In a shock this side wall takes 60 N from an electronics tray outside and 70 N from its hood's drive. In mm: x right from the hood's centre, y rearward from the drive plate's front, z up from the shelf. Outer face x −75.

- Roof: underside z 207.8, Ø5 holes x −66, y 10/130. Plate: seat Ø7.5 × 0.3 at x −66, z 57.5.
- Rail end inside: x −73.8, y 108–127, z 20–42.
- Cabinet, x −85: M4 from the front, z 21, face y −8; M5 down, y 131; fixed shoulder screw, y 25, shank under 6, head under 10, hidden by the tray. The hood arrives 9 rearward, then slides forward.
- Tray: hooks 22 wide, y 19/94, z 14.2–20.2, lifted 4.5; M4 screws down at x −66, y 28/85, sideways at y 118, z 56/189.
- Cable Ø6.8: grommet for a 12 hole, y 117, z 78; tie inside, y 98, z 44.
- Must conduct; 1,500 yearly.

Most of this wall's features are joints, so folded sheet suits it: 1.2 mm galvanised steel, punched on a turret and bent, left bare to conduct.

A 16 mm top flange goes under the roof. Two half-sheared pegs, 4.8 mm across and 0.7 high, rise into the roof's holes and locate the wall for spot welding. A 17 mm front lap has a 0.3 mm dimple that nests in the plate's seat, so the lap lies flat at its weld.

The hook slots are 24 × 8 mm. With the tray lifted 4.5 mm, a hook clears the lower edge by 1.2 mm and the upper by 0.8. The four tray screws and the cabinet screw enter tapped collars 2.5 mm long, as the bare sheet holds too little thread.

The foot has a plain 6 mm hole at the rear. In front a 10 mm opening leads into a 6 mm slot, so the hidden shoulder screw needs no driver. A lanced bridge takes the cable tie.

The model, in FreeCAD:

```python
"""Left wall."""

import FreeCAD as App
import Part
from FreeCAD import Vector

T, BEND_R = 1.2, 1.2
BEND = T + BEND_R
RELIEF, CORNER = 0.6, 5
M4 = 4
M4_CLEAR = 5
COLLAR_H = 1.3
BRIDGE_L = 20
BRIDGE_W = 4
BRIDGE_H = 3.6
WIDTH, DEPTH, HEIGHT = 150, 140, 209
WALL_X = WIDTH / 2
PLATE_Z = 47.5
LAP_W, LAP_TOP = 17, 184
ROOF_LAP = 16  # the left wall is spot welded under the roof, as the brake can't fold so deep a U
ROOF_LAP_X, PEG_D, PEG_H, PEGS_Y = -66, 4.8, 0.7, (10, 130)  # pegs set the wall to the roof
WELD_D = 5.5
WELD_H = 0.3
WELD_X = 66
WELD_Z = 57.5
TAB_Y, TAB_Z0, TAB_Z1, NOTCH_R = -8, 4, 38, M4_CLEAR / 2
TAB_Z = (TAB_Z0 + TAB_Z1) / 2
FOOT_X, MOUNT_X = 92, 85
FOOT_HOLE, FOOT_HOLES_Y = 6, (25, 131)
KEYHOLE_D, KEYHOLE_L = 10, 9
GROMMET_Y = 117
GROMMET_Z = 78
GROMMET_HOLE = 12
WALL_TIE = (98, 44)
HOOKS_Y = (19, 94)
HOOK_SLOT = (24, 8)
HOOK_SLOT_Z = 21.5
TOP_EARS_Y = (28, 85)
REAR_EARS_Z = (56, 189)
REAR_SCREW_Y = 118
RIGHT, REAR, UP, DOWN = Vector(1, 0, 0), Vector(0, 1, 0), Vector(0, 0, 1), Vector(0, 0, -1)


def folded(*corners):
    """The section of a sheet whose middle line runs through the corners."""
    radius = BEND_R + T / 2
    runs = [(b - a).normalize() for a, b in zip(corners, corners[1:])]
    normal = runs[0].cross(runs[1])
    sides, ends = [], []
    for offset in (T / 2, -T / 2):
        side = []
        first = start = corners[0] + normal.cross(runs[0]) * offset
        for corner, before, after in zip(corners[1:-1], runs, runs[1:]):  # right-angled bends
            centre = corner + (after - before) * radius
            a = corner - before * radius + normal.cross(before) * offset
            b = corner + after * radius + normal.cross(after) * offset
            middle = centre + (corner - centre).normalize() * a.distanceToPoint(centre)
            side += [Part.makeLine(start, a), Part.Arc(a, middle, b).toShape()]
            start = b
        last = corners[-1] + normal.cross(runs[-1]) * offset
        side.append(Part.makeLine(start, last))
        sides.append(side)
        ends.append((first, last))
    (first_a, last_a), (first_b, last_b) = ends
    outline = sides[0] + [Part.makeLine(last_a, last_b)] + sides[1][::-1] + [Part.makeLine(first_b, first_a)]
    return Part.Face(Part.Wire(outline))


def bridge():
    """A strap lanced up from a sheet whose face is z = 0."""
    end, top = BRIDGE_L / 2, BRIDGE_L / 2 - BRIDGE_H
    ridge = [(end, 0), (top, BRIDGE_H), (-top, BRIDGE_H), (-end, 0)]
    outline = ridge + [(x, z - T) for x, z in reversed(ridge)]
    points = [Vector(x, -BRIDGE_W / 2, z) for x, z in outline]
    return Part.Face(Part.makePolygon(points + points[:1])).extrude(Vector(0, BRIDGE_W, 0))


def side_wall(top, inner_x):
    """A right-hand wall with its foot, tab and lap; its top is folded in as far as inner_x."""
    wall, lap_y, tab_y = WALL_X - T / 2, -T / 2, TAB_Y + T / 2
    side = folded(
        Vector(inner_x, BEND, top - T / 2),
        Vector(wall, BEND, top - T / 2),
        Vector(wall, BEND, T / 2),
        Vector(FOOT_X, BEND, T / 2),
    ).extrude(Vector(0, DEPTH - BEND, 0))
    # closes the corner below its relief
    closure = Part.makeBox(T, BEND, top - BEND - RELIEF - LAP_TOP, Vector(WALL_X - T, T, LAP_TOP))
    lap = folded(
        Vector(wall, BEND, PLATE_Z), Vector(wall, lap_y, PLATE_Z), Vector(WALL_X - LAP_W, lap_y, PLATE_Z)
    ).extrude(Vector(0, 0, LAP_TOP - PLATE_Z))
    tab = folded(
        Vector(wall, BEND, TAB_Z0), Vector(wall, tab_y, TAB_Z0), Vector(FOOT_X, tab_y, TAB_Z0)
    ).extrude(Vector(0, 0, TAB_Z1 - TAB_Z0))
    side = side.multiFuse([closure, lap, tab]).removeSplitter()

    corners = [e for e in side.Edges if abs(e.Length - T) < 0.01]
    side = side.makeChamfer(CORNER, [e for e in corners if round(e.CenterOfMass.x, 2) in (WALL_X - LAP_W, FOOT_X)])
    notch = Vector(wall, BEND, TAB_Z1)
    side = side.makeFillet(NOTCH_R, [e for e in side.Edges if e.CenterOfMass.distanceToPoint(notch) < 0.01])

    for y in FOOT_HOLES_Y:  # the rear one for an M5 screw into the cabinet's shelf, the front one to end the keyhole's slot
        side = side.cut(Part.makeCylinder(FOOT_HOLE / 2, T, Vector(MOUNT_X, y, 0)))
    # collar, tapped M4 for a screw through the cabinet's upright
    mount = Vector(MOUNT_X, TAB_Y, TAB_Z)
    side = side.fuse(Part.makeCylinder((M4 + T) / 2, T + COLLAR_H, mount, REAR))
    side = side.cut(Part.makeCylinder(M4 / 2, T + COLLAR_H, mount, REAR))
    # the dimple in which the lap is spot welded
    weld = Vector(WELD_X, -T, WELD_Z)
    side = side.fuse(Part.makeCylinder(WELD_D / 2, T + WELD_H, weld, REAR))
    side = side.cut(Part.makeCylinder(WELD_D / 2, WELD_H, weld, REAR))
    return side.removeSplitter()


wall = side_wall(HEIGHT - T, WALL_X - ROOF_LAP).mirror(Vector(0, 0, 0), RIGHT)

tie_y, tie_z = WALL_TIE
wall = wall.cut(Part.makeBox(T, BRIDGE_W, BRIDGE_L, Vector(-WALL_X, tie_y - BRIDGE_W / 2, tie_z - BRIDGE_L / 2)))
strap = bridge()
strap.Placement = App.Placement(Vector(T - WALL_X, tie_y, tie_z), App.Rotation(Vector(0, 1, 0), 90))
wall = wall.fuse(strap)

ears = [(Vector(ROOF_LAP_X, y, HEIGHT - T), DOWN) for y in TOP_EARS_Y]
ears += [(Vector(-WALL_X, REAR_SCREW_Y, z), RIGHT) for z in REAR_EARS_Z]
for ear, direction in ears:  # collars, tapped M4
    wall = wall.fuse(Part.makeCylinder((M4 + T) / 2, T + COLLAR_H, ear, direction))
    wall = wall.cut(Part.makeCylinder(M4 / 2, T + COLLAR_H, ear, direction))

for y in PEGS_Y:  # half-sheared pegs
    peg = Vector(ROOF_LAP_X, y, HEIGHT - 2 * T)
    wall = wall.fuse(Part.makeCylinder(PEG_D / 2, T + PEG_H, peg, UP))
    wall = wall.cut(Part.makeCylinder(PEG_D / 2, PEG_H, peg, UP))

wall = wall.cut(Part.makeCylinder(GROMMET_HOLE / 2, T, Vector(-WALL_X, GROMMET_Y, GROMMET_Z), RIGHT))
slot_l, slot_h = HOOK_SLOT
for y in HOOKS_Y:
    wall = wall.cut(Part.makeBox(T, slot_l, slot_h, Vector(-WALL_X, y - slot_l / 2, HOOK_SLOT_Z - slot_h / 2)))

# the hole under the tray is a keyhole, which slides under a shoulder screw in the shelf
keyhole_y = FOOT_HOLES_Y[0] - KEYHOLE_L
keyhole = Part.makeCylinder(KEYHOLE_D / 2, T, Vector(-MOUNT_X, keyhole_y, 0))
keyhole = keyhole.fuse(Part.makeBox(FOOT_HOLE, KEYHOLE_L, T, Vector(-MOUNT_X - FOOT_HOLE / 2, keyhole_y, 0)))
wall = wall.cut(keyhole.removeSplitter())

result = wall.removeSplitter()
Part.show(result)
```
